Please design the holder for a depth camera at the nose of a quadcopter. Datum: midway between two 10 mm carbon tubes that lie 60 mm apart and point forward; y is up, and the camera's back is at z = 0. The tubes end 2 mm ahead of that.

The camera measures 124 x 29 x 26 mm, weighs 150 g, and is centred 20 mm below the tubes. It has two M4 holes 95 mm apart, or two M3 holes 45 or 50 mm apart, on its centre line. An alternative sensor uses three M1.6 screws at (-47.5, 9.5), (-47.5, -6) and (51.15, 1.5) from the camera's centre. A small extra sensor with two M2 screws 36 mm apart goes underneath, behind z = 0.

A 5 g landing makes the camera's load 7.4 N. The holder must come off the tubes with one hex key and not slip in flight. Yearly need: 4,000.

Everything hangs on two tubes, so the bracket is one moulding of PA6-GF30: two collars, a bridge between them, a face plate and a shelf. At 7.4 N a 3 mm face plate is ample.

The collars have 10.2 mm bores, slip over the tubes and guide them for 16 mm. Each has a pad with a brass insert for an M3 set screw, so one key frees the bracket and the plastic thread can't strip.

The face plate is 123 mm wide, so it backs almost the whole width of the camera. Slots serve both the 45 and the 50 mm pitch. The shelf's top lies 15 mm under the camera's centre, 0.5 mm clear of its body, and carries the two 2.2 mm holes behind the face. Shelf and bridge run into the back of the plate with 1.5 mm radii. In front, the camera leaves room for only 0.6 mm.

The mould parts on the back of the face plate; slides form the upright holes. The bridge also has a pocket for an M3 nut.

The part in CadQuery (millimetres):

```python
"""Camera bracket."""

import math
import cadquery as cq

DRAFT, BORE_DRAFT = 1, 0.6
M3_CLEAR = 3.2
M3_INSERT = 4
LEAD_IN, WIDE_LEAD_IN = 0.3, 0.6  # chamfers at insert holes, and at the bores that tubes are pushed into
NUT_POCKET = 5.7  # the pocket across its flats, for an ISO 10511 M3 nut of 5.5
PLAY = 0.2  # round what is located in or by a moulding
THIN_TUBE_D = 10
RAIL_PITCH = 60
BRACKET_T = 3
BRACKET_DEPTH = 16
WING_X, WING_TIP, WING_Y, CAMERA_Y = 54, 61.5, (-35, -5), -20
BRACKET_COLLAR_D, BRACKET_PAD, BRIDGE_Y = 15, (9, 9.5), (-5.5, -2.5)
SHELF_W, SHELF_T, SHELF_FRONT, SHELF_HOLES = 71, 2.5, 8, 36
SHELF_Y = WING_Y[0] - SHELF_T  # its top is 15 under the holes; the standard camera of 124 x 29 x 26 needs 14.5
BRACKET_FILLET, LIP_FILLET = BRACKET_T / 2, 0.6  # behind the face plate, and at the root of the shelf's lip, where it clears the camera
SET_SCREW_Z = -9.5  # locks the bracket to the rail
CAMERA_HOLES = ((95, 4.2), (45, 3.2), (50, 3.2))  # standard depth camera patterns: pitch, diameter
LIDAR_HOLES, LIDAR_HOLE_D = ((-47.5, 9.5), (-47.5, -6), (51.15, 1.5)), 1.8
SIDES = (1, -1)


def drafted(sketch, z0, z1):
    """A sketch raised from z0 to z1, narrowing on the way by the mould's draft."""
    solid = cq.Workplane("XY").placeSketch(sketch).extrude(abs(z1 - z0), taper=DRAFT)
    if z1 < z0:
        solid = solid.mirror("XY")
    return solid.translate((0, 0, z0))


def oblong(size, radius, places=((0, 0),)):
    return cq.Sketch().push(places).rect(size[0], size[1]).reset().vertices().fillet(radius).reset()


def rod(d, start, end):
    start, end = cq.Vector(start), cq.Vector(end)
    return cq.Solid.makeCylinder(d / 2, (end - start).Length, start, end - start)


def core_pin(d, tip, root):
    """A moulded bore: d at its tip, widening toward its root."""
    tip, root = cq.Vector(tip), cq.Vector(root)
    length = (root - tip).Length
    return cq.Solid.makeCone(d / 2, d / 2 + length * math.tan(math.radians(BORE_DRAFT)), length, tip, root - tip)


def lead_in(d, mouth, inward, size=LEAD_IN):
    """The chamfer at the mouth of a bore."""
    return cq.Solid.makeCone(d / 2 + size, d / 2 - size, 2 * size, cq.Vector(mouth), cq.Vector(inward))


def cove(radius, y, z, side, way, length):
    """The fillet at the root of a drafted ledge that runs along x: its corner lies at y and z, its face looks to that side of y, and it stands out this way along z."""
    reach, lean = radius + 0.1, math.tan(math.radians(DRAFT))
    corner = [(0, 0), (-reach * lean, reach), (-0.5, reach), (-0.5, -0.5), (reach, -0.5), (reach, 0)]
    return (
        cq.Workplane("YZ", origin=(-length / 2, 0, 0))
        .polyline([(y + side * u, z + way * v) for u, v in corner])
        .close()
        .extrude(length)
        .edges(cq.selectors.NearestToPointSelector((0, y, z)))
        .fillet(radius)
    )


rail, collar, (low, high) = RAIL_PITCH / 2, BRACKET_COLLAR_D / 2, WING_Y
rails, inner, foot = [(rail, 0), (-rail, 0)], rail - collar - 0.2, SHELF_Y - 0.1
bracket = (
    cq.Workplane("XY")
    .moveTo(0, foot)
    .lineTo(SHELF_W / 2 + 0.1, foot)
    .lineTo(SHELF_W / 2 + 0.1, low)
    .lineTo(WING_X - 2, low)
    .radiusArc((WING_TIP - 2.4, low + 4.5), -8)
    .threePointArc((WING_TIP, CAMERA_Y), (WING_TIP - 2.4, high - 4.5))
    .radiusArc((WING_X - 2, high), -8)
    .lineTo(rail + collar + 8, high)
    .radiusArc((rail + collar + 0.1, 1.5), 8.5)
    .lineTo(inner, 1.5)
    .lineTo(inner - 2.5, BRIDGE_Y[1])
    .lineTo(0, BRIDGE_Y[1])
    .close()
    .extrude(-BRACKET_T)
    .mirror("YZ", union=True)
)
bracket = bracket.union(cq.Workplane("XY").pushPoints(rails).circle(collar + 0.3).extrude(-BRACKET_T))

# Two collars on the rails, each with a pad for its set screw, and the bridge between them
collars = cq.Sketch().push(rails).circle(collar).reset()
bridge = cq.Sketch().push([(0, sum(BRIDGE_Y) / 2)]).rect(RAIL_PITCH - 8, BRIDGE_Y[1] - BRIDGE_Y[0] - 0.2).reset()
pads = oblong((BRACKET_PAD[0], 6), 1, [(x, BRACKET_PAD[1] - 3) for x, _ in rails])
bracket = (
    bracket.union(drafted(collars, -BRACKET_T, -BRACKET_DEPTH))
    .union(drafted(bridge, -BRACKET_T, -BRACKET_DEPTH))
    .union(drafted(pads, -BRACKET_T, 1 - BRACKET_DEPTH))
)

# The sensor shelf stands out ahead and behind
shelf = oblong((SHELF_W, SHELF_T), 0.5, [(0, SHELF_Y + SHELF_T / 2)])
plan = (
    cq.Workplane("XZ")
    .workplane(offset=-low - 5)
    .center(0, (SHELF_FRONT - BRACKET_DEPTH) / 2)
    .rect(SHELF_W + 0.4, SHELF_FRONT + BRACKET_DEPTH)
    .extrude(10)
    .edges("|Y")
    .fillet(9)
)
for end in (SHELF_FRONT + 1, -BRACKET_DEPTH - 1):
    bracket = bracket.union(drafted(shelf, -BRACKET_T, end).intersect(plan))

# Shelf and bridge are rounded into the face plate
bracket = (
    bracket.union(cove(BRACKET_FILLET, low, -BRACKET_T, 1, -1, SHELF_W - 1))
    .union(cove(LIP_FILLET, low - BRACKET_T * math.tan(math.radians(DRAFT)), 0, 1, 1, SHELF_W - 1))
    .union(cove(BRACKET_FILLET, BRIDGE_Y[0] + 0.1, -BRACKET_T, -1, -1, RAIL_PITCH - 4))
)
for x, _ in rails:
    bracket = (
        bracket.cut(core_pin(THIN_TUBE_D + PLAY, (x, 0, 0), (x, 0, -BRACKET_DEPTH)))
        .cut(lead_in(THIN_TUBE_D + 2 * PLAY, (x, 0, -BRACKET_DEPTH), (0, 0, 1), WIDE_LEAD_IN))
        .cut(rod(M3_INSERT, (x, BRACKET_PAD[1], SET_SCREW_Z), (x, 0, SET_SCREW_Z)))
        .cut(lead_in(M3_INSERT, (x, BRACKET_PAD[1], SET_SCREW_Z), (0, -1, 0)))
    )
for side in SIDES:
    x = side * SHELF_HOLES / 2
    bracket = bracket.cut(rod(2.2, (x, foot, SET_SCREW_Z), (x, low, SET_SCREW_Z)))

# A nut trap in the bridge, and the camera patterns
nut_trap = (
    cq.Workplane("XZ", origin=(0, BRIDGE_Y[1] - 1.6, SET_SCREW_Z))
    .polygon(6, NUT_POCKET / math.cos(math.pi / 6))
    .extrude(-2)
)
bracket = bracket.cut(nut_trap).cut(rod(M3_CLEAR, (0, BRIDGE_Y[0] - 1, SET_SCREW_Z), (0, 0, SET_SCREW_Z)))
(wide, wide_d), (near_pitch, d), (far_pitch, _) = CAMERA_HOLES
patterns = (
    cq.Workplane("XY", origin=(0, CAMERA_Y, 0))
    .rarray(wide, 1, 2, 1)
    .circle(wide_d / 2)
    .rarray((near_pitch + far_pitch) / 2, 1, 2, 1)
    .slot2D((far_pitch - near_pitch) / 2 + d, d)
    .pushPoints(LIDAR_HOLES)
    .circle(LIDAR_HOLE_D / 2)
    .extrude(-BRACKET_T)
)
result = bracket.cut(patterns)
```
